- Housing for a field robot's wheel drive; it swings about an upright steering axis. 40 a year.
- Datum: inner end face and bore axis. The wheel end is at 204 mm.
- Steering axis at 41 mm. Kingpin flange 30 mm wide, seated 36 mm above the axis: 10 mm pilot, four M4 at ±6.5 mm along and ±13 across. Spacer and M12 bolt seated 36 mm below.
- Gearmotor 60 mm across from 52 mm outward; its 40 mm tail points inward. The tail's connector, 14 mm wide, reaches 27 mm from the axis and enters from the wheel end.
- Socket at 38 mm, on the right seen from the inner end: 26 mm flange 36 mm from the axis, 15 mm body, four M3 on 28 mm.
- Both end covers: 60.95 mm spigots, M4 on a 70 mm circle, four inside (from 45°) and six outside (from 30°). A 3 mm dowel clocks the outer one, 35 mm out on the socket's side.
- Wheel load 880 N, 124 mm outside the steering axis. Mud, hosing.

The drive slides in from the wheel end, so the pod is one tube, turned from 6061 bar and then milled and drilled.

Threads set the wall, not stress: 880 N at 124 mm gives only about 3 MPa. With 80 mm outside and a 61 mm bore, the M4 holes on the 70 mm circle keep 2.5 mm to the bore. At the steering axis that bore would leave 5.5 mm under the lower seat, too little for M12. The bore therefore narrows to 46 mm between 8 and 51 mm, which leaves 13 mm of thread and still passes the 40 mm tail.

An 18 mm wide notch on the socket's side lets the connector through this throat. Slots 30 mm wide and 4 mm deep seat the kingpin and spacer; the upper one keeps the kingpin from turning. The socket gets a flat of the same depth. A reamed 3 mm hole in the wheel end fixes the drive's angle, so the connector always meets the socket.

The model, in CadQuery:

```python
"""Pod right."""

from math import cos, radians, sin
import cadquery as cq

KINGPIN_X = 172
POD_D, POD_X, POD_L = 80, 131, 204
POD_BORE = 61
POD_THROAT = 46
POD_PCD = 70
POD_FLAT, POD_SLOT = 36, 30  # seats of kingpin, spacer and socket
SOCKET_X = 169
SOCKET_PCD = 28
SOCKET_D = 16
NOTCH_AT, NOTCH_W = 21, 18  # the way of the gearmotor's connector through the throat
CLOCK_D, CLOCK_L, CLOCK_OUT = 3, 10, 4  # the dowel that clocks the outer end cover: diameter, length, and how far it stands out of the pod
MOTOR_X = 183
PITCH = {3: 0.5, 4: 0.7}


def circle_of(pcd, count, phase=0):
    return [(pcd / 2 * cos(radians(phase + 360 * k / count)), pcd / 2 * sin(radians(phase + 360 * k / count))) for k in range(count)]


def tapped(body, place, points, d, depth):
    """Blind threads; each has its core hole three pitches deeper."""
    return (
        body.copyWorkplane(place)
        .pushPoints(points)
        .hole(d, depth)
        .copyWorkplane(place)
        .pushPoints(points)
        .hole(d - PITCH[d], depth + 3 * PITCH[d])
    )


KING_Z, SOCKET_Z = KINGPIN_X - POD_X, SOCKET_X - POD_X  # their places along the pod
CAP_SCREWS = circle_of(POD_PCD, 4, 45)
NOSE_SCREWS = circle_of(POD_PCD, 6, 30)
SOCKET_SCREWS = circle_of(SOCKET_PCD, 4, 45)
KING_SCREWS = [(x, y) for x in (-6.5, 6.5) for y in (-13, 13)]
THROAT_START, THROAT_END = 8, MOTOR_X - 1 - POD_X
CHAMFER = 0.8

# The faces that carry bores, each looking out of the pod
CAP_END = cq.Workplane("YX")
NOSE_END = cq.Workplane("XY", origin=(0, 0, POD_L))
TOP = cq.Workplane("ZX", origin=(0, POD_FLAT, KING_Z))
BOTTOM = cq.Workplane("XZ", origin=(0, -POD_FLAT, KING_Z))
SOCKET = cq.Workplane("ZY", origin=(-POD_FLAT, 0, SOCKET_Z))


def make_pod_right():
    """Along z; +y is up, and the socket and the drive's dowel lie toward -x."""
    outer, bore, throat = POD_D / 2, POD_BORE / 2, POD_THROAT / 2
    pod = (
        cq.Workplane("XZ")
        .polyline(
            [
                (outer - CHAMFER, 0),
                (outer, CHAMFER),
                (outer, POD_L - CHAMFER),
                (outer - CHAMFER, POD_L),
                (bore + CHAMFER, POD_L),
                (bore, POD_L - CHAMFER),
                (bore, THROAT_END),
                (throat + CHAMFER, THROAT_END),
                (throat, THROAT_END - CHAMFER),
                (throat, THROAT_START + CHAMFER),
                (throat + CHAMFER, THROAT_START),
                (bore, THROAT_START),
                (bore, CHAMFER),
                (bore + CHAMFER, 0),
            ]
        )
        .close()
        .revolve(360, (0, 0, 0), (0, 1, 0))
    )

    for side in (1, -1):
        pod = pod.cut(cq.Workplane("XY").box(POD_D, 10, POD_SLOT).translate((0, side * (POD_FLAT + 5), KING_Z)))
    pod = pod.cut(cq.Workplane("XY").box(10, POD_D, POD_SLOT).translate((-POD_FLAT - 5, 0, SOCKET_Z)))
    pod = pod.cut(cq.Workplane("XY").center(-NOTCH_AT / 2, 0).slot2D(NOTCH_AT + NOTCH_W, NOTCH_W).extrude(THROAT_END))

    pod = tapped(pod, CAP_END, CAP_SCREWS, 4, 9)
    pod = tapped(pod, NOSE_END, NOSE_SCREWS, 4, 13)
    pod = pod.copyWorkplane(TOP).pushPoints([(0, 0)]).hole(10, 6)
    pod = tapped(pod, TOP, KING_SCREWS, 4, 7.5)
    pod = pod.copyWorkplane(BOTTOM).pushPoints([(0, 0)]).hole(12, 15)
    pod = pod.copyWorkplane(SOCKET).pushPoints([(0, 0)]).cskHole(SOCKET_D, SOCKET_D + 1, 90, POD_FLAT - NOTCH_AT)
    pod = tapped(pod, SOCKET, SOCKET_SCREWS, 3, 6)
    return (
        pod.copyWorkplane(NOSE_END)
        .pushPoints([(-POD_PCD / 2, 0)])
        .cskHole(CLOCK_D, CLOCK_D + 0.6, 90, CLOCK_L - CLOCK_OUT + 0.5)
    )


result = make_pod_right()
```
